We need 240,000 a year of this folding rotor blade for a small drone. Two of them make one rotor, which turns anticlockwise seen from above.

Datum: the blade's pivot axis, z = 0 on the motor bell's flat top; mm.
- Pivot: a steel shoulder screw, 3.0 in diameter and 3.5 high, with a head 4.0 across and 1.1 high. The blade must swing freely on it.
- The pivots stand 5.0 to each side of the rotor's axis.
- The rotor must lift 1.9 N at 11,500 rpm with no more than 0.020 N m.
- Everything must stay within 80 of the rotor's axis, to pass the body.
- Folded, the blade lies under the drone's body, whose underside is 7.0 above the bell, and under another arm, 11.8 above it.
- It flies outdoors, and will touch grass and twigs. The screw's head should not stand out to catch them.

Spin sets the strength. A blade of about 1 g, centred 35 mm from the rotor's axis, pulls 0.001 x 1,204² x 0.035 = 51 N. At the root, some 6 mm wide and 1.4 mm thick on average, that is about 6 MPa. PA6 bears this easily and bends before it breaks in a twig. It is injection moulded.

The tip lies 69 mm from the pivot, so the rotor is 148 mm across and stays inside its 80 mm limit. The chord grows to about 15 mm near a third of the span and narrows to 5 mm at the tip. The blade's angle falls from 20° at 18 mm to 8° at 62 mm, because the outer part moves faster. The section is cambered, with a round nose and a 0.5 mm trailing edge, the finest that fills in plain nylon. The lift is an estimate, to be tested.

The hub is 6.1 mm across, with a 3.14 mm bore. The screw's head lies in a counterbore, with 0.2 mm of end play.

The part in build123d (millimetres):

```python
"""Anticlockwise blade."""

import math
from bisect import bisect
from functools import cache
from build123d import *

HUB_D, HUB_H, SHOULDER_D, SHOULDER_H, BLADE_HEAD = 6.1, 5.0, 3.0, 3.5, 4.0
BLADE_ROWS = [(0, 2.0, 3.3, -2.0, 1.5, 1.9), (4, 3.2, 4.0, -3.4, 1.1, 1.8), (10, 5.6, 5.2, -5.4, 0.7, 1.6), (18, 6.5, 5.6, -7.0, 0.6, 1.5),
              (28, 6.4, 5.5, -7.9, 1.3, 1.4), (41, 5.9, 5.3, -7.5, 2.4, 1.3), (53, 5.2, 5.1, -5.8, 3.2, 1.2), (62, 4.5, 4.9, -3.8, 3.7, 1.0), (69, 3.8, 4.8, -1.4, 4.2, 0.9)]
CAMBER = 0.04  # 148 mm across x 63 mm pitch: 1.9 N and 0.017 N m at 11,500 rpm
EDGE_LAND = 0.5  # the finest trailing edge that the mould fills in plain nylon


def contour(corners, z=0.0, inset=0.0):
    """The closed wire round corners (x, y, radius), moved inward by inset."""
    if sum(a[0] * b[1] - a[1] * b[0] for a, b in zip(corners, [*corners[1:], corners[0]])) < 0:
        corners = corners[::-1]
    points, turns = [Vector(x, y, z) for x, y, _ in corners], []
    for k, point in enumerate(points):
        a, b = (point - points[k - 1]).normalized(), (points[(k + 1) % len(points)] - point).normalized()
        turn = math.atan2(a.cross(b).Z, a.dot(b))
        point += Vector(-a.Y - b.Y, a.X + b.X) * (inset / (1 + a.dot(b)))
        r = corners[k][2] and max(corners[k][2] - math.copysign(1, turn) * inset, 0.2)
        reach = r * math.tan(abs(turn) / 2)
        turns.append((point - a * reach, r and point + (b - a).normalized() * (r / math.cos(turn / 2) - r), point + b * reach))
    edges = []
    for (start, middle, end), (following, _, _) in zip(turns, [*turns[1:], turns[0]]):
        if isinstance(middle, Vector):
            edges.append(Edge.make_three_point_arc(start, middle, end))
        edges.append(Edge.make_line(end, following))
    return Wire(edges)


def turned(profile, at=(0, 0)):
    """A solid of revolution about z from corners (radius, z) or (radius, z, corner radius)."""
    section = Face(Plane.XZ * contour([(*corner, 0)[:3] for corner in profile]))
    return Pos(*at) * Solid.revolve(section, 360, Axis.Z)


def rod(d, z0, z1, at=(0, 0)):
    return Solid.make_cylinder(d / 2, abs(z1 - z0), Plane((*at, min(z0, z1))))


def even(rows, count):
    """Rows at even steps along their first column, on smooth curves that never overshoot."""
    rates = [[(v - u) / (b[0] - a[0]) for u, v in zip(a, b)] for a, b in zip(rows, rows[1:])]
    slopes = [rates[0], *([2 * p * q / (p + q) if p * q > 0 else 0 for p, q in zip(a, b)] for a, b in zip(rates, rates[1:])), rates[-1]]
    out = []
    for i in range(count):
        s = rows[0][0] + (rows[-1][0] - rows[0][0]) * i / (count - 1)
        k = min(bisect([row[0] for row in rows], s), len(rows) - 1) - 1
        h = rows[k + 1][0] - rows[k][0]
        t = (s - rows[k][0]) / h
        out.append([(1 + 2 * t) * (1 - t) ** 2 * a + t * (1 - t) ** 2 * h * p + t * t * (3 - 2 * t) * b + t * t * (t - 1) * h * q
                    for a, b, p, q in zip(rows[k], rows[k + 1], slopes[k], slopes[k + 1])])
    return out


def blade_sections(parting=False):
    """Cambered aerofoils with a round nose and a thin trailing edge; with parting, the outline of all that lies under the blade's mid-surface."""
    out, stations = [], (0, 0.03, 0.12, 0.3, 0.5, 0.75, 1)
    for span, lead_x, lead_z, trail_x, trail_z, thick in even(BLADE_ROWS, 15):
        lead, trail = Vector(lead_x, span, lead_z), Vector(trail_x, span, trail_z)
        middle = lambda u: lead + (trail - lead) * u + Vector(0, 0, 4 * CAMBER * u * (1 - u) * (lead_x - trail_x))
        half = lambda u: Vector(0, 0, EDGE_LAND / 2 + (thick - EDGE_LAND) * 1.3 * math.sqrt(u) * (1 - u))
        if parting:
            corners = [lead + Vector(0.1, 0, 0), Vector(40, span, lead_z), Vector(40, span, -40), Vector(-40, span, -40), Vector(-40, span, trail_z), trail - Vector(0.1, 0, 0)]
            out.append(Wire([Edge.make_three_point_arc(corners[-1], middle(0.5), corners[0]), *(Edge.make_line(a, b) for a, b in zip(corners, corners[1:]))]))
        else:
            faces = [Edge.make_spline([middle(u) + half(u) * way for u in stations], parameters=[u ** 0.6 for u in stations]) for way in (1, -1)]
            out.append(Wire([faces[0], Edge.make_line(trail + half(1), trail - half(1)), faces[1], Edge.make_line(lead - half(0), lead + half(0))]))
    return out


@cache
def make_clockwise_blade():
    with BuildPart() as part:
        add(Solid.make_loft(blade_sections()))
        add(turned([(0, 0), (HUB_D / 2, 0, 0.3), (HUB_D / 2, HUB_H, 0.3), (0, HUB_H)]))
        add([rod(SHOULDER_D + 0.14, -1, HUB_H), rod(BLADE_HEAD + 0.4, SHOULDER_H - 0.2, HUB_H + 1)], mode=Mode.SUBTRACT)
    return part.part


shape = make_clockwise_blade()

with BuildPart() as part:
    add(shape.mirror(Plane.YZ))

result = part.part
```
